Across the open palm of a child's prosthetic hand lies a bar against which the fingers press what they hold. It sits on the palm's flat rim and is held by two 2.9 mm pan-head screws; with distances ahead of the wrist axis first and toward the thumb second, they stand at (69.2, 23.8) and (50.7, −32.4) mm, and 2 mm strap holes in the rim at (60.2, 27) and (37.7, −31.5) must stay usable. The fingers close in planes at 18, 4, −10 and −24 mm, their curled tips come down to 5.5 mm above the rim, and the bar takes 22 N toward the palm at (52, 0); we need 30 a year, each scaled to its wearer.

The tips leave 5.5 mm above the rim, so I make the bar 4 mm thick and keep 1.5 mm free under them. The screws are 59 mm apart with the open palm between. At 22 N the middle sees 22 × 59/4 = 325 N mm. The narrowest place, at a scallop, is about 7 mm wide, which gives 325/(7 × 4²/6) = 17 MPa. PLA bears that, printed solid and flat so that the bending runs along the layers.

The front edge has four scallops, one close to each finger's plane. The bar runs aslant with the screws and widens into a foot at each end, where it lies on the rim. The feet hold the 3.3 mm screw holes and carry the two 2 mm strap holes through. The top edges are rounded by 0.6 mm for the hand and for what it grips; the underside stays flat as the printing face.

CAD program (build123d, mm):

```python
"""Grip bar. x runs from the wrist axis toward the elbow, so places ahead of the axis are negative; y runs toward the thumb, and z up from the palm's rim."""

from build123d import *

SCREW_CLEAR = 3.3
RIM_HOLE_D = 2
BAR_T, BAR_EDGE = 4, 0.6
BAR_SCREWS, BAR_SPARE_HOLES = [(-69.2, 23.8), (-50.7, -32.4)], [(-60.2, 27), (-37.7, -31.5)]
BAR_REAR = [(-48, 25), (-48, 16), (-48.3, 6), (-47, -3), (-43.3, -13), (-38.6, -21.5), (-34.3, -28.7)]
BAR_NEAR_FOOT = [(-34, -32.6), (-37, -35.2), (-50.5, -36.1), (-54.2, -33.4), (-53, -29.6)]
BAR_CRESTS = [(-49.6, -27), (-52.3, -16), (-55.9, -3.5), (-57.8, 9), (-61, 21.4)]
BAR_TROUGHS = [(-47.7, -23), (-52.2, -10), (-55.4, 3), (-56.7, 16)]
BAR_FAR_FOOT = [(-68.6, 20.6), (-72.8, 23.6), (-70, 27.8), (-61, 29.8), (-50.4, 27.8), (-48.7, 26.8)]

near, far = BAR_NEAR_FOOT, BAR_FAR_FOOT
with BuildPart() as bar:
    with BuildSketch() as plan:
        with BuildLine():
            Spline(*BAR_REAR)
            ThreePointArc(BAR_REAR[-1], near[0], near[1])
            Line(near[1], near[2])
            ThreePointArc(*near[2:])
            Line(near[-1], BAR_CRESTS[0])
            for crest, trough, following in zip(BAR_CRESTS, BAR_TROUGHS, BAR_CRESTS[1:]):
                ThreePointArc(crest, trough, following)
            Line(BAR_CRESTS[-1], far[0])
            ThreePointArc(*far[:3])
            Polyline(*far[2:5])
            ThreePointArc(far[4], far[5], BAR_REAR[0])
        make_face()
        fillet([plan.vertices().sort_by_distance((*corner, 0))[0] for corner in (*BAR_CRESTS[1:-1], far[3])], 3)
    extrude(amount=BAR_T, dir=(0, 0, 1))
    fillet(bar.edges().group_by(Axis.Z)[-1], BAR_EDGE)
    with Locations(*BAR_SCREWS):
        Hole(SCREW_CLEAR / 2)
    with Locations(*BAR_SPARE_HOLES):
        Hole(RIM_HOLE_D / 2)

result = bar.part
```
